A roller shutter closes the control bay at the rear of a firefighting robot, and one of these guides each end of its slats. The slats are 11 mm thick, and their end locks reach 466 mm from the bay's centre. The window's edge is 452 mm from the centre. The curtain's mid-plane lies 9.5 mm inside the steel frame round the window. The guide stands on the steel bay floor and carries a bought inlet funnel, made for a 19 mm guide, whose underside is 643.7 mm above that floor. Someone leaning on the shutter may press 150 N into one guide. Spray and grit get in. Yearly need: 24.

Steel channel of 19.05 × 19.05 × 3.175 mm does this job as it comes from the mill. It suits the funnel, and in S235 it can be welded straight to the frame, which an aluminium shutter profile could not. The only operation is a saw cut to 643.65 mm.

The slot is 12.7 mm wide, so an 11 mm slat has 0.85 mm each side for paint and grit. With the web's inner face 467 mm from the centre, the end locks have 1 mm of play, and the lips cover the slat ends by about 13 mm. If 150 N bears on one slat's height of lip, 37 mm, the lip's root sees about 38 MPa.

The part in CadQuery (millimetres):

```python
"""Shutter guide."""

import cadquery as cq

PLATE = 6.35
SILL = 310
GUIDE, GUIDE_WALL = 19.05, 3.175
GUIDE_TOP = 960
GUIDE_L = GUIDE_TOP - SILL - PLATE


def make_shutter_guide():
    channel = (
        cq.Workplane("XY")
        .rect(GUIDE - 2 * GUIDE_WALL, GUIDE)
        .extrude(GUIDE_L)
        .translate((0, GUIDE_WALL + GUIDE / 2, 0))
    )
    return (
        cq.Workplane("XY")
        .center(0, GUIDE / 2)
        .rect(GUIDE, GUIDE)
        .extrude(GUIDE_L)
        .cut(channel)
    )


result = make_shutter_guide()
```
